At the top of a tractor's mast, a sheet-steel head holds sensors and their plugs. Its flat back, which looks rearward and down, has a service window that must be closed against dust and splashes, yet opened with a hex key from behind. All sizes start at the sharp edge where the back meets the head's top face, at 90°. The window runs from 25 to 115 mm down the back and is 110 mm wide, centred. On the top face two M5 threads lie 11 mm from the edge, 62 mm either side of centre. Another fitting starts 53 mm from the edge. There is no load beyond handling. 60 are needed a year.

The only threads are on the top face, so the cover is an angle: a short flange on top, and a leaf that hangs down over the window. That also puts the joint above the opening, where water runs off over the leaf.

It is 2 mm DC01, laser cut, bent once and powder coated. The leaf is 146 mm wide and reaches 130 mm down, so it laps the window by 18 mm at each side and 15 mm below. The flange reaches 20 mm in from the edge, well short of the next fitting, and has two 5.5 mm holes.

The leaf stands 2 mm off the back. The inside bend radius is also 2 mm, so the head's sharp edge clears the bend and the flange lies flat. This leaves a narrow gap at the sides and below: bare, the cover would shed splashes but let dust in through these 2 mm. So a strip of soft self-adhesive EPDM foam, 10 mm wide and 4 mm thick, is stuck to the leaf's inside all round the window, after coating. It fits within the 15 mm lap below, and the gap squeezes it to half its thickness. Only the flange holds the leaf, so the foam may press with no more than 10 kPa at that squeeze: its 450 mm then push with 45 N, which moves the leaf's lower edge out by about 1 mm and still leaves the foam squeezed there. For the same reason the bend may be up to 1° under 90°, but not over. The cover is pushed on from behind, since the foam would catch on the head's sharp edge if it came down from above. The free corners are rounded, since hands reach in here.

CAD program (CadQuery, mm):

```python
"""Head cover, drawn where it sits on the tractor: X runs forward from the tractor's rear face, Y to the left, Z up from the floor.
The head's sharp edge, from which the brief measures, lies along Y at X = 235.4, Z = 2078.0.
The head's top face is also that of the mast's arm, and rises forward from this edge at 55 degrees."""

import cadquery as cq

RIGHT, LEFT = -1, 1
SIDES = (RIGHT, LEFT)
CLEAR = {3: 3.4, 4: 4.5, 5: 5.5, 6: 6.6, 8: 9, 10: 11, 12: 13.5}  # ISO 273 medium
BEND_RADIUS = {2: 2, 3: 3, 4: 4, 5: 5, 6: 8}
POST_TOP = 1806
POST_FLAT = 45
ARM_ANGLE = 55
HEAD_HALF = 75
HEAD_BACK = 332
HOOD_T = 2

# Along the mast's arm, and up from its top face
HEAD_COVER_SCREWS = [(HEAD_BACK + 11, s * 62) for s in SIDES]

back, half = HEAD_BACK - 2 * HOOD_T, HEAD_HALF - 2  # leaves 2 mm for the foam round the window, which is 4 thick when free
inner = BEND_RADIUS[HOOD_T]
outer = inner + HOOD_T

# Drawn with the arm lying along X and its top face at Z = 0
part = (
    cq.Workplane("XZ")
    .moveTo(back, -130)
    .vLineTo(HOOD_T - outer)
    .tangentArcPoint((outer, outer))
    .hLineTo(HEAD_BACK + 20)
    .vLineTo(0)
    .hLineTo(back + outer)
    .tangentArcPoint((-inner, -inner))
    .vLineTo(-130)
    .close()
    .extrude(half, both=True)
)
part = part.edges("|Z and >X").fillet(4)
part = part.edges("|X and <Z").fillet(6)
part = (
    part.copyWorkplane(cq.Workplane("XY", origin=(0, 0, HOOD_T)))
    .pushPoints(HEAD_COVER_SCREWS)
    .hole(CLEAR[5], 5)
)

# Tilted up to the arm's angle and set on the post
result = part.rotate((0, 0, 0), (0, 1, 0), -ARM_ANGLE).translate((POST_FLAT, 0, POST_TOP))
```
